Outer skin of the front door of an outdoor battery cabinet, 970 mm wide. x counts from the middle, z from the ground; depths count from the door's face.

- Cover the front from z 134 to 2,298.
- The frame lies 22 mm deep. Above z 2,276 a roof skirt stands 4 mm out from it.
- Swing 120° about x 470, 5 mm before the face.
- Hinge lugs with 5.96 mm spigots: x 462, 28 mm above and 29 mm below z 275, 745, 1,215, 1,685 and 2,155.
- A stiffening frame, 868 mm wide, sits behind the skin and carries the loads.
- Lamps, 22 mm type: x 0 and ±47, z 1,757 and 1,851.
- Stop button's recess: barrel-shaped mouth, 110 x 75 mm, z 1,603.
- At x -456: handle with 16 mm neck at z 1,246, M4 screws at z 1,131 and 1,301; 10 mm guide bosses at z 275 and 2,155; latch rods, 34 mm wide and 11 to 16 mm deep, enter from both ends.
- 500 a year, outdoors.

The skin closes the front and places everything that is mounted on it. I make it as a folded pan, 960 x 2,164 mm, of 2 mm DC01 sheet. One laser cut sets the openings for lamps, stop button and latch to each other, and the powder coat follows after welding.

The flanges are 15 mm deep and end 7 mm before the frame. Between the left flange and the stiffening frame 44 mm stay free for the latch rods. The top and bottom flanges are cut back there to 10 mm, so the rods slide in from the ends.

The upper corner at the hinges is cut back too. At full depth it would swing within 0.6 mm of the roof's skirt; now it clears it by 5 mm. Just below the notch the flange keeps its full depth and passes 1.2 mm from the skirt's lower edge.

The ten lug holes are drilled to 6 mm in a jig, for 5.96 mm spigots. With so little play the holes set where the lugs stand, but a round spigot lets its lug turn. So all ten are welded with one mandrel through their bores, which lines them up for their pins. Lamp holes are 22.4 mm, the size for 22 mm devices.

The model, in CadQuery:

```python
"""Door. x counts from the middle, y up from the door's middle, 1,216 mm above the ground; z points out of the face, which lies on z = 0."""

import cadquery as cq

HEIGHT = 2300
SIDES = (-1, 1)
CLEAR = {3: 3.4, 4: 4.5, 5: 5.5, 6: 6.6, 8: 9, 10: 11, 12: 13.5, 16: 18, 20: 22}  # ISO 273 medium clearance holes, but M16 is 0.5 wider
SKID_H = 110
SOLE_T = 22
FRAME_Z = SKID_H + SOLE_T
SCREW_Z = [275 + 470 * k for k in range(5)]  # panel screws and hinges
PAN_R = 3  # inside radius of the panels' folds, whose corners have reliefs
ROOF_SKIRT = 24
PANEL_Z = (FRAME_Z, HEIGHT - ROOF_SKIRT - 1)
DOOR_W = 960
DOOR_Z = (134, 2298)
DOOR_T = 2
DOOR_DEEP = 15
DOOR_MID = sum(DOOR_Z) / 2
LAMP_SPOTS = [(47 * k, z) for z in (1851, 1757) for k in (-1, 0, 1)]
DEVICE_HOLE = 22.4  # IEC 60947-5-1, 22 mm devices
STOP_Z = 1603
RECESS_W = 110
RECESS_H = 75
RECESS_END = 42
DOOR_FRAME_W = 868
HINGE_X = 470
HINGE_H = 36
KNUCKLE = 9
LUG_H = 20
HINGE_PLAY = 0.5
LUG_HOLE = 6
LUG_SPIGOT_X = 462
LUG_Z = [z + s * ((HINGE_H + LUG_H) / 2 + HINGE_PLAY) - HINGE_PLAY for z in SCREW_Z for s in SIDES]
HANDLE_X = -456
HANDLE_Z = 1246
HANDLE_SCREWS = (-115, 55)
ROD_NOTCH = 10
CHANNEL_W = (DOOR_W - DOOR_FRAME_W) / 2 - DOOR_T
GUIDE_BOSS = 10
GUIDE_Z = {"Upper": SCREW_Z[-1], "Lower": SCREW_Z[0]}


def span(size, middle=0):
    return middle - size / 2, middle + size / 2


def block(xs, ys, zs):
    size = [abs(b - a) for a, b in (xs, ys, zs)]
    return cq.Workplane("XY").box(*size).translate(tuple(sum(ends) / 2 for ends in (xs, ys, zs)))


def fold(plane, size, length, depth, t, r):
    """Sheet with two flanges folded back, bent at the inside radius r."""
    x, bend = size / 2, r + t
    return (
        cq.Workplane(plane)
        .moveTo(-x, -depth)
        .lineTo(-x, -bend)
        .tangentArcPoint((-x + bend, 0), relative=False)
        .lineTo(x - bend, 0)
        .tangentArcPoint((x, -bend), relative=False)
        .lineTo(x, -depth)
        .lineTo(x - t, -depth)
        .lineTo(x - t, -bend)
        .tangentArcPoint((x - bend, -t), relative=False)
        .lineTo(-x + bend, -t)
        .tangentArcPoint((-x + t, -bend), relative=False)
        .lineTo(-x + t, -depth)
        .close()
        .extrude(length / 2, both=True)
    )


def pan(w, h, depth, t, r=PAN_R):
    """A panel with its face on z = 0 and four flanges folded back; corners relieved and butted."""
    relief = r + t + 0.5
    body = fold("YZ", h, w - 2 * relief, depth, t, r).union(fold("XZ", w, h - 2 * relief, depth, t, r))
    for s in SIDES:
        body = body.union(block((s * (w / 2 - t), s * w / 2), span(h), (-depth, -relief)))
        body = body.union(block(span(w - 2 * t - 0.6), (s * (h / 2 - t), s * h / 2), (-depth, -relief)))
    return body


def recess():
    """Barrel-shaped: two arcs between straight ends."""
    x, end, crown = RECESS_W / 2, RECESS_END / 2, RECESS_H / 2
    return (
        cq.Workplane("XY", origin=(0, STOP_Z - DOOR_MID, -DOOR_T))
        .moveTo(x, -end)
        .lineTo(x, end)
        .threePointArc((0, crown), (-x, end))
        .lineTo(-x, -end)
        .threePointArc((0, -crown), (x, -end))
        .close()
        .extrude(DOOR_T)
        .edges("|Z")
        .fillet(6)
    )


door = (
    pan(DOOR_W, DOOR_Z[1] - DOOR_Z[0], DOOR_DEEP, DOOR_T)
    .copyWorkplane(cq.Workplane("XY", origin=(0, -DOOR_MID, 0)))
    .pushPoints(LAMP_SPOTS)
    .hole(DEVICE_HOLE)
    .cut(recess())
    .pushPoints([(HANDLE_X, HANDLE_Z)])
    .hole(16.5)
    .pushPoints([(HANDLE_X, HANDLE_Z + y) for y in HANDLE_SCREWS])
    .hole(CLEAR[4])
    .pushPoints([(HANDLE_X, z) for z in GUIDE_Z.values()])
    .hole(GUIDE_BOSS + 0.2)
    .pushPoints([(LUG_SPIGOT_X, z) for z in LUG_Z])
    .hole(LUG_HOLE)
    # the rods slide in here, beside the stiffening frame
    .cut(block(span(CHANNEL_W, HANDLE_X), span(HEIGHT), (-DOOR_DEEP, -ROD_NOTCH)))
    # swings past the roof's skirt
    .cut(block((HINGE_X - KNUCKLE, DOOR_W / 2), (PANEL_Z[1] - DOOR_MID, HEIGHT / 2), (-DOOR_DEEP, -ROD_NOTCH)))
)

result = door
```
